Two finger latches, at nose and tail, hold a drone's plastic cover down on its tray. That makes 200 a year. Datum: the latch's pivot, a 3 mm pin across the tray's face between lugs 24.4 mm apart.

- The hull's outer face lies 4 mm inward of the pivot. The tray's rim is 6 mm above it.
- The cover's wall is 1.5 mm thick. It has an 8 mm round hole whose lower edge is 8.5 mm above the pivot.
- A spring of 5 mm diameter pushes outward with 10 N, 8 mm below the pivot.
- Gusts lift the cover with up to 5 N per latch. This must not open it.
- Pressing the cover down must shut it without touching the latch. One finger opens it.
- Outdoor use, sun and rain.

A rocker does all of this in one piece: a peg above the pivot, a finger tail below it. The spring holds the peg in the hole.

The peg's underside slopes at 31°. Its normal then passes through the pivot, so a lifting cover has no lever to turn the latch. The peg reaches 2.4 mm past the hull's face, through the 1.5 mm wall. About 15° of turn frees it, and the tail allows 21° before it meets the tray.

One ramp, 20° from the vertical, runs from the top edge to the peg's tip. The descending cover rides down it and pushes the latch open. At rest a small pad lies on the tray's wall, so the spring does not load the cover.

I print it solid in ASA for the weather, lying on its side, so that it bends along the layers. The body is 24 mm wide for a finger; the peg is 3.5 mm, well inside the hole.

The model, in build123d:

```python
"""Canopy latch. A rocker: its peg hooks into a hole of the canopy, square to the pivot, until its tail is pressed. At rest its pad lies on the tray's wall,
and one ramp from its top to the peg's tip lets the canopy push it open."""

import math
from collections import namedtuple
from build123d import *

PITCH = {2: 0.4, 2.5: 0.45, 3: 0.5, 4: 0.7, 6.35: 0.706, 7: 0.75, 12: 1}
LATCH_PIN = 3
SPRING_SEAT = 5.5
SPRING_DEPTH = 2
SEAM_Z = 490
CANOPY_WALL = 1.5
PEG_W = 3.5
PEG_SILL = 492.5
PEG_REACH = 2.4
PEG_HOOK = 31
PEG_PLAY = 0.65
PEG_RAMP = 20
ROCKER_W, ROCKER_Z, ROCKER_OFF, ROCKER_TOP, ROCKER_TAIL, ROCKER_SPRING, ROCKER_OPEN = 24, 484, 4, 504, 12, 8, 21
X = Vector(1, 0, 0)
Y = Vector(0, 1, 0)
Bore = namedtuple("Bore", "at along d depth kind", defaults=["through"])  # through, blind, ream, tap, blind tap


def outline(corners, plane=Plane.XY):
    """A polygon; a third number at a corner is its radius."""
    with BuildSketch() as sketch:
        with BuildLine():
            Polyline(*[c[:2] for c in corners], close=True)
        make_face()
        for corner in corners:
            if len(corner) > 2 and corner[2]:
                fillet(sketch.vertices().sort_by_distance((*corner[:2], 0))[0], corner[2])
    face = sketch.face()
    return plane * (face if face.normal_at().Z > 0 else -face)


def slab(corners, low, high, mode=Mode.ADD, plane=Plane.XY):
    extrude(outline(corners, plane.offset(low)), high - low, dir=plane.z_dir, mode=mode)


def drill(bores):
    """Cuts holes; threads are plain at the major diameter, and a blind one has its core hole beyond."""
    cuts = [Solid.make_cylinder(b.d / 2, b.depth, Plane(b.at, z_dir=b.along)) for b in bores]
    cores = [Solid.make_cylinder(core(b.d) / 2, b.depth + 3 * PITCH[b.d], Plane(b.at, z_dir=b.along)) for b in bores if b.kind == "blind tap"]
    for tools in filter(None, (cuts, cores)):
        add(tools, mode=Mode.SUBTRACT)


def core(d):
    return {2: 1.6, 2.5: 2.05, 3: 2.5, 4: 3.3}[d]


ROCKER_FACE = (ROCKER_OFF - ROCKER_TAIL * math.sin(math.radians(ROCKER_OPEN))) / math.cos(math.radians(ROCKER_OPEN))  # y of its tail's inner face
ROCKER_SEAT = ROCKER_FACE - SPRING_DEPTH

top, sill, rim, face, tip = ROCKER_TOP - ROCKER_Z, PEG_SILL - ROCKER_Z, SEAM_Z - ROCKER_Z, ROCKER_OFF - 0.3, ROCKER_OFF + PEG_REACH
hook, ramp = (math.tan(math.radians(angle)) for angle in (PEG_HOOK, PEG_RAMP))
under = sill + PEG_PLAY - hook * (PEG_REACH - CANOPY_WALL)
crest = under + 0.5
knee = (face, crest + (tip - face) / ramp)
with BuildPart() as rocker:
    slab([(-3.6, -ROCKER_TAIL, 1.5), (ROCKER_FACE, -ROCKER_TAIL), (ROCKER_FACE, -5), (3, -2, 2), (ROCKER_OFF, rim - 1.6), (ROCKER_OFF, rim - 0.2), (face, rim + 0.6),
          knee, (tip - ramp * (top - crest), top), (-0.5, top, 2), (-3.6, 4, 6)], -ROCKER_W / 2, ROCKER_W / 2, plane=Plane.YZ)
    slab([(face - 1, under + hook * (tip - face + 1)), (tip, under), (tip, crest), knee], -PEG_W / 2, PEG_W / 2, plane=Plane.YZ)
    drill([Bore((-ROCKER_W / 2, 0, 0), X, LATCH_PIN + 0.3, ROCKER_W), Bore((0, ROCKER_SEAT, -ROCKER_SPRING), Y, SPRING_SEAT + 0.2, 4)])

result = rocker.part
```
